A towed pipeline tool bends at ball joints. This piece screws over a bronze seat and keeps the ball in. Distances run from the seat's shoulder toward the ball.

- Seat: M30 x 1.5 male thread, 10 mm long, then a plain 26 mm cylinder to 24 mm with a cup in its end.
- Ball: 26 mm, centred at 30 mm, on a 12 mm neck that widens at 25° to its axis. It must swing 32° in every direction.
- Pull on the ball: 10 kN.
- The piece must be locked on the seat after adjustment, without squeezing the cup's thin rim, which lies beyond 21 mm.
- A dog-point M6 screw must reach the ball's centre plane radially and enter a slot there to limit roll.
- Coiled tubes leave a 54 mm circle.
- Oil or gas, wet; 24 a year.

Swing and pull compete for the same lip. At 32° the 12 mm neck needs a mouth of 22.5 mm, which leaves a ring of π/4 x (26² - 22.5²) = 133 mm² under the ball. At 10 kN that is 75 MPa, somewhat more where the ball is slotted, and 316 carries it. Outside the mouth a flare of 57° half-angle clears the widening neck.

The nut is turned, with thread and spherical seat bored in one chucking so that they share an axis. It is 40 mm across and 40 mm long, inside the tubes' 54 mm circle, with 5 mm of wall round the thread.

Four M8 holes at 17.5 mm take set screws that bear on the seat's plain cylinder and lock the nut. One M6 hole at 30 mm, midway between two of them, takes the roll screw on the ball's centre plane.

The model, in OpenSCAD:

```openscad
// Socket nut.

$fn = 96;

M6_D = 6;
M8_D = 8;
M30F_D = 30;
EDGE = 0.5;
BALL_D = 26;
BALL_AT = 30;
BALL_PLAY = 0.08;
SWING = 32;
NUT_D = 40;
NUT_L = 40;
LOCK_AT = 17.5;
LOCK_ANGLES = [0, 90, 180, 270];
SEAT_THREAD_L = 10;
NECK_D = 12;
NECK_ANGLE = 25;
ROLL_ANGLE = 135;
NUT_RELIEF_D = M30F_D + 0.4;
NUT_RELIEF_W = 2.5;
ARC_STEPS = 16;
eps = 0.1;

SOCKET_R = (BALL_D + BALL_PLAY) / 2;
MOUTH_ANGLE = SWING + asin(NECK_D / BALL_D);  // the stud's neck meets the mouth at full swing
MOUTH_R = SOCKET_R * sin(MOUTH_ANGLE);
MOUTH_Z = BALL_AT + SOCKET_R * cos(MOUTH_ANGLE);
SHOULDER_Z = SEAT_THREAD_L + NUT_RELIEF_W;

module nut_section() {
    polygon(concat(
        [
            [M30F_D / 2, EDGE],
            [M30F_D / 2 + EDGE, 0],
            [NUT_D / 2 - 1, 0],
            [NUT_D / 2, 1],
            [NUT_D / 2, NUT_L - 2],
            [NUT_D / 2 - 2, NUT_L],
            [MOUTH_R + (NUT_L - MOUTH_Z) * tan(SWING + NECK_ANGLE), NUT_L]
        ],
        // the ball's seat, from the mouth to the equator
        [for (i = [0 : ARC_STEPS])
            let (a = MOUTH_ANGLE + (90 - MOUTH_ANGLE) * i / ARC_STEPS)
            [SOCKET_R * sin(a), BALL_AT + SOCKET_R * cos(a)]],
        [
            [SOCKET_R, SHOULDER_Z + 0.3],
            [SOCKET_R + 0.3, SHOULDER_Z],
            [M30F_D / 2, SHOULDER_Z]
        ]
    ));
}

module relief_section() {
    translate([(M30F_D - 1) / 2, SEAT_THREAD_L])
        square([(NUT_RELIEF_D - M30F_D + 1) / 2, NUT_RELIEF_W]);
}

// A flat-bottomed hole from the rim toward the axis.
module rim_hole(d, depth, angle, z) {
    rotate([0, 0, angle])
        translate([NUT_D / 2 - depth, 0, z])
            rotate([0, 90, 0])
                cylinder(d = d, h = depth + eps);
}

module nut() {
    difference() {
        rotate_extrude()
            difference() {
                nut_section();
                relief_section();
            }
        for (a = LOCK_ANGLES)
            rim_hole(M8_D, NUT_D / 4, a, LOCK_AT);
        rim_hole(M6_D, NUT_D / 4, ROLL_ANGLE, BALL_AT);
    }
}

nut();
```
